Wanted: one end cap for nearly every hinge pin of a manipulator, 300 a year.

- Pins are 20 or 30 mm in diameter. Most end 0.1 mm below the outer face that the cap lies on; one, which turns with its levers, carries its caps on its own ends. Each has an M10 thread, 21 mm deep, in its end.
- Under many caps lies a shim ring, 42 mm outside on 30 mm pins and 28 mm on 20 mm pins.
- The cap keeps the pin from sliding out, and clamps those pins that must not turn.
- The same cap also serves as a large washer where M10 screws hold a 12.7 mm foot behind a 6.35 mm plate.
- Screw: countersunk M10 × 25, head 22.4 mm.
- Caps are in sight, and sleeves and hoses brush past them. Indoors.

One size for both pins saves a second part, so the larger shim rules: at 46 mm the cap covers the 42 mm ring with 2 mm to spare all round. Where the pin ends 0.1 mm short, the cap bears on the face or shim first, and the screw then pulls the pin tight between its two caps.

The cap is 8 mm thick. That sinks the countersunk head flush, with 2.3 mm of straight 11 mm hole beneath the cone, and leaves 17 mm of the screw for the pin's thread. Where the cap is a washer, 10.6 mm still reaches into the foot.

A flush head and a 2 mm chamfer on the outer rim leave nothing for sleeves or hoses to catch on. At 300 a year it is a simple job from S355 bar: turned, drilled, countersunk and zinc plated.

The model, in CadQuery:

```python
"""Pin cap."""

import cadquery as cq

CLEAR = {3: 3.4, 4: 4.5, 5: 5.5, 6: 6.6, 8: 9, 10: 11, 12: 13.5, 16: 17.5, 20: 22}  # clearance holes
SUNK_HEAD = 2.24  # ISO 10642: head over thread diameter
PIN_SCREW = 10
CAP_D, CAP_T = 46, 8


def make_pin_cap():
    return (
        cq.Workplane("XY")
        .circle(CAP_D / 2)
        .extrude(CAP_T)
        .faces("<Z")
        .edges()
        .chamfer(0.5)
        .faces(">Z")
        .edges()
        .chamfer(2)
        .faces(">Z")
        .workplane(origin=(0, 0, CAP_T))
        .cskHole(CLEAR[PIN_SCREW], SUNK_HEAD * PIN_SCREW, 90)
    )


result = make_pin_cap()
```
